- Job: join a prosthetic hand's frame to the bought half of a quick-disconnect wrist.
- Datum: wrist axis; Y = 0 at the hand's base, positive to the fingertips; X thumb, Z palm.
- Coupling cage: 34 mm across, face at Y -2.5, three M3 threads 8 mm deep on an 11.5 mm radius at 30°, 150° and 270° from X.
- Electrical socket: 12.04 mm body through the middle, with a 15 mm flange in the cage's face that must be kept in.
- Frame foot: part of a 42.9 mm disc, Z -20 to -2, 5 mm thick, seated at Y 2. Clearance holes for M3 at (±11, -5.5) and (±7, -17); a 2 mm dowel at (8, -9).
- Forearm collar: 50 mm across, ends at Y -2.7; the hand must turn clear of it.
- Rubber cuff: 46.7 mm inside, from Y 0 forward.
- Loads: 152 N pull along Y at Z 25; 500 N push.
- 120 a year.

The pull acts 25 mm off the axis and tips the foot about its lower edge: 152 N × 45 mm = 6.8 Nm, or about 226 N on each upper screw. M3 threads cut straight into 7075-T6 hold that in a few millimetres, so the plate needs no inserts. Its floor is 4.5 mm thick, from Y -2.5 to 2.

Nearly every face is round, so it is turned. Rim, spigot, pilot and bore come from one chucking and stay concentric; the holes follow in a jig.

The 50 mm rim continues the collar's outline. A 46.4 mm spigot goes under the cuff. Inside it, a 43 mm pilot, 1.5 mm deep, centres the foot, and the pressed dowel sets its angle. The 13 mm bore passes the socket's body but traps its 15 mm flange. The cage screws are countersunk, because the foot lies over one of them.

CAD program (FreeCAD, mm):

```python
"""Wrist plate."""

import math

import FreeCAD as App
import Part
from FreeCAD import Vector

PRESS = -0.02
LINK_PIN_D = 2
LEAD_IN = 0.3
CLEAR = {2: 2.2, 2.5: 2.7, 3: 3.2, 4: 4.5}
FOOT_Y = (2, 7)
FOOT_SCREWS = ((-11, -5.5), (11, -5.5), (-7, -17), (7, -17))
WRIST_D, PLATE_BACK, PLATE_RIM, PLATE_SPIGOT, PILOT_D, PLATE_BORE = 50, -2.5, 3.5, 46.4, 43, 13
CAGE_SCREW_R = 11.5
CAGE_SINK = 6.9
CLOCK_PIN = (8, -9)


def rod(d, at, way, length):
    return Part.makeCylinder(d / 2, length, Vector(*at), Vector(*way))


def hole(d, at, way, depth, lead=0.0):
    """A round hole from a point, with a lead-in or countersink of 45 degrees."""
    tool = rod(d, at, way, depth)
    if lead:
        tool = tool.fuse(Part.makeCone(d / 2 + lead, d / 2, lead, Vector(*at), Vector(*way)))
    return tool


def turned(*profile):
    """Revolves corners (radius, place along the axis)."""
    points = [Vector(x, y, 0) for x, y in profile]
    face = Part.Face(Part.makePolygon(points + points[:1]))
    return face.revolve(Vector(0, 0, 0), Vector(0, 1, 0), 360)


def cage_screws():
    angles = [math.radians(30 + 120 * k) for k in range(3)]
    return [(CAGE_SCREW_R * math.cos(a), CAGE_SCREW_R * math.sin(a)) for a in angles]


r, spigot, pilot = WRIST_D / 2, PLATE_SPIGOT / 2, PILOT_D / 2
plate = turned((PLATE_BORE / 2, PLATE_BACK), (r - LEAD_IN, PLATE_BACK), (r, PLATE_BACK + LEAD_IN), (r, -LEAD_IN), (r - LEAD_IN, 0), (spigot, 0),
               (spigot, PLATE_RIM - LEAD_IN), (spigot - LEAD_IN, PLATE_RIM), (pilot + LEAD_IN, PLATE_RIM), (pilot, PLATE_RIM - LEAD_IN), (pilot, FOOT_Y[0]), (PLATE_BORE / 2, FOOT_Y[0]))
for x, z in FOOT_SCREWS:
    plate = plate.cut(hole(3, (x, FOOT_Y[0], z), (0, -1, 0), 10))
for x, z in cage_screws():
    plate = plate.cut(hole(CLEAR[3], (x, FOOT_Y[0], z), (0, -1, 0), 10, (CAGE_SINK - CLEAR[3]) / 2))
plate = plate.cut(hole(LINK_PIN_D + PRESS, (CLOCK_PIN[0], FOOT_Y[0], CLOCK_PIN[1]), (0, -1, 0), 10, LEAD_IN))

result = plate.removeSplitter()
Part.show(result)
```
